Two covers stand side by side on a motor's flat metal seat and must keep out hosed water, with 0.4 mm left under them when tight; 20,000 motors a year are built. With x rearward and y across from the first one's centre, it is a box with a 43 x 52 mm foot, a 35.6 x 34.6 mm room and M3 screws at x ±12.5, y ±23.3 mm; the second is a 32 x 22 mm plate centred at x 37.6 mm, with M2 screws at x 25.2 and 42.1, y ±7.5 mm, and at x 50, y 0. Leads rise through a sharp-edged 12 x 20 mm window at x 12.5 mm, a 19 x 8 mm window at x 36.5 mm may stay covered, and an 8 mm earth lug needs bare metal at x 3, y 12.8 mm, its barrel running 11 mm forward.

The covers stand only 0.1 mm apart, so one gasket runs under both and leaves no joint below that slit. It is cut from 0.5 mm NBR sheet on a steel-rule die and squeezed by a fifth, to 0.4 mm.

It also lines the box's floor. Its opening for the leads is 10 x 18 mm, 1 mm inside the window all round, so the wires rest on rubber and not on a metal edge. The second window stays covered.

The screws pass in notches open to the edge. Closed holes for the M3 screws would leave strips only 1 mm wide, which tear. Between those notches and the box's room 4.3 mm of sealing width remains.

A slot 9 mm wide and 20 mm long frees the lug and its barrel, so the lug clamps on metal.

The part in CadQuery (millimetres):

```python
"""Box gasket. One gasket under box and lead cover, which also lines the box's floor; the screws pass in open notches."""

import math
import cadquery as cq

BOX_AT = 75
GASKET_T = 0.5
CLEARANCE = {2: 2.4, 3: 3.4, 4: 4.5, 6: 6.6}
WINDOW_AT, WINDOW = 87.5, (12, 20)  # for the phase leads
BOX_FOOT = (43, 52, 5)
BOX_SCREWS = (25, 46.6)
LEAD_COVER = (32, 22, 1.5)
LEAD_COVER_SCREWS = [(x, y) for x in (-12.4, 4.5) for y in (-7.5, 7.5)] + [(12.4, 0)]  # the front pair lies behind the box
LEAD_COVER_AT = BOX_AT + BOX_FOOT[0] / 2 + LEAD_COVER[0] / 2 + 0.1
EARTH_SCREW = (3, 12.8)
GASKET_LIP, LUG_ROOM = 1, 9  # the gasket's edge stands over the window's, and clear of the earth lug


def grid(length, width):
    return [(x * length / 2, y * width / 2) for x, y in ((-1, -1), (1, -1), (1, 1), (-1, 1))]


def rounded_plate(length, width, radius, x=0):
    plate = cq.Workplane("XY").box(length, width, GASKET_T, centered=(True, True, False))
    return plate.edges("|Z").fillet(radius).translate((x, 0, 0))


WINDOW_R = 3.5
LEAD_COVER_HOLES = [(LEAD_COVER_AT - BOX_AT + x, y) for x, y in LEAD_COVER_SCREWS]
LUG_L = 11

end = LEAD_COVER_AT - BOX_AT + LEAD_COVER[0] / 2
window = rounded_plate(*[size - 2 * GASKET_LIP for size in WINDOW], WINDOW_R - GASKET_LIP, x=WINDOW_AT - BOX_AT)

gasket = (
    rounded_plate(*BOX_FOOT)
    .union(rounded_plate(end, LEAD_COVER[1], 3, x=end / 2))
    .cut(window)
)
notches = (
    cq.Workplane("XY")
    .pushPoints([(EARTH_SCREW[0] - LUG_L / 2, EARTH_SCREW[1])])
    .slot2D(LUG_L + LUG_ROOM, LUG_ROOM)
    .extrude(GASKET_T)
)
gasket = gasket.cut(notches)

notches = (
    cq.Workplane("XY")
    .pushPoints([(x, y + math.copysign(3, y)) for x, y in grid(*BOX_SCREWS)])
    .slot2D(6 + CLEARANCE[3], CLEARANCE[3], 90)
    .extrude(GASKET_T)
)
gasket = gasket.cut(notches)

for x, y in LEAD_COVER_HOLES:
    notch = (
        cq.Workplane("XY")
        .pushPoints([(x, y + math.copysign(3, y)) if y else (x + 3, 0)])
        .slot2D(6 + 3, 3, 90 if y else 0)
        .extrude(GASKET_T)
    )
    gasket = gasket.cut(notch)

result = gasket
```
